In a band saw's blade tensioner a threaded rod hangs from a rocker. This part passes the rod's pull to the rocker.
- Rod: 10 mm diameter, upright, with a 3 mm cross hole 14 mm above the rocker's upper face.
- Rocker: pressed steel, 26 mm wide, with a 14 mm hole for the rod. Its upper face is flat for 16 mm across.
- Pull: up to 1,400 N downward.
- The user turns the rod by hand under this pull, and the part turns with it on the rocker.
- When the blade is slackened the rocker tips by up to 9 degrees. The rod must not be forced sideways.
- Dry lubricant only, in a dusty room.
- One for each saw, 3,000 a year.

The collar is a thrust shoulder that has to turn on a plate, and the plate sometimes tips. It is a plain round part, so I turn it from free-cutting steel bar.

The body is 28 mm across and 24 mm high, with a 10.2 mm bore for the rod. Toward the rocker it narrows over 3 mm to a nose of 18 mm. When the rocker tips, contact moves to the edge of the nose, 9 mm from the rod's axis. With a full-width face it would be 14 mm out and would bend the rod more. The nose is still wider than the rocker's 14 mm hole, so the collar can't drop in.

A 3 mm spring pin through collar and rod carries the pull in two sections, 1,400 / 2 = 700 N each, and makes the collar turn with the rod. The 28 mm body hides a 26 mm pin completely, so no end catches a finger.

The part in build123d (millimetres):

```python
"""Tension collar. Its narrow nose lets the rocker tilt under it"""

from build123d import *

CUT = Mode.SUBTRACT
ROCKER_Z = 57
ROCKER_TOP = 12.5
COLLAR_H, KNOB_Z, KNOB_PIN = 24, 175, 7
COLLAR_Z = ROCKER_Z + ROCKER_TOP
ROD_PIN_D = 3
ROD_PIN_ZS = (COLLAR_Z + 14, KNOB_Z + KNOB_PIN)
COLLAR_D = 28
COLLAR_BORE = 10.2


def across(axis, at):
    return {"x": Plane.YZ.offset(at), "y": Plane.XZ.offset(-at), "z": Plane.XY.offset(at)}[axis]


def outline(*corners):
    """A face through corners (u, v) or (u, v, radius)."""
    face = Face(Wire.make_polygon([corner[:2] for corner in corners]))
    for u, v, radius in (corner for corner in corners if len(corner) == 3):
        face = face.fillet_2d(radius, [face.vertices().sort_by_distance((u, v, 0))[0]])
    return face if face.normal_at().Z > 0 else -face


def boss(d, axis, start, end, *places, mode=Mode.ADD):
    plane = across(axis, (start + end) / 2)
    with Locations(*[plane.location * Pos(*place) for place in places or [(0, 0)]]):
        Cylinder(d / 2, abs(end - start), mode=mode)


def bore(d, axis, start, end, *places):
    boss(d, axis, start, end, *places, mode=CUT)


def turned(axis, *corners, mode=Mode.ADD):
    """Revolves corners (radius, place along the axis) about that axis."""
    plane, about = {"x": (Plane.YX, Axis.X), "y": (Plane.XY, Axis.Y), "z": (Plane.XZ, Axis.Z)}[axis]
    revolve(plane * outline(*corners), about, mode=mode)


with BuildPart() as collar:
    turned("z", (COLLAR_BORE / 2, 0), (9, 0), (COLLAR_D / 2, 3), (COLLAR_D / 2, COLLAR_H - 1), (COLLAR_D / 2 - 1, COLLAR_H), (COLLAR_BORE / 2, COLLAR_H))
    bore(ROD_PIN_D, "x", -COLLAR_D, COLLAR_D, (0, ROD_PIN_ZS[0] - COLLAR_Z))

result = collar.part
```
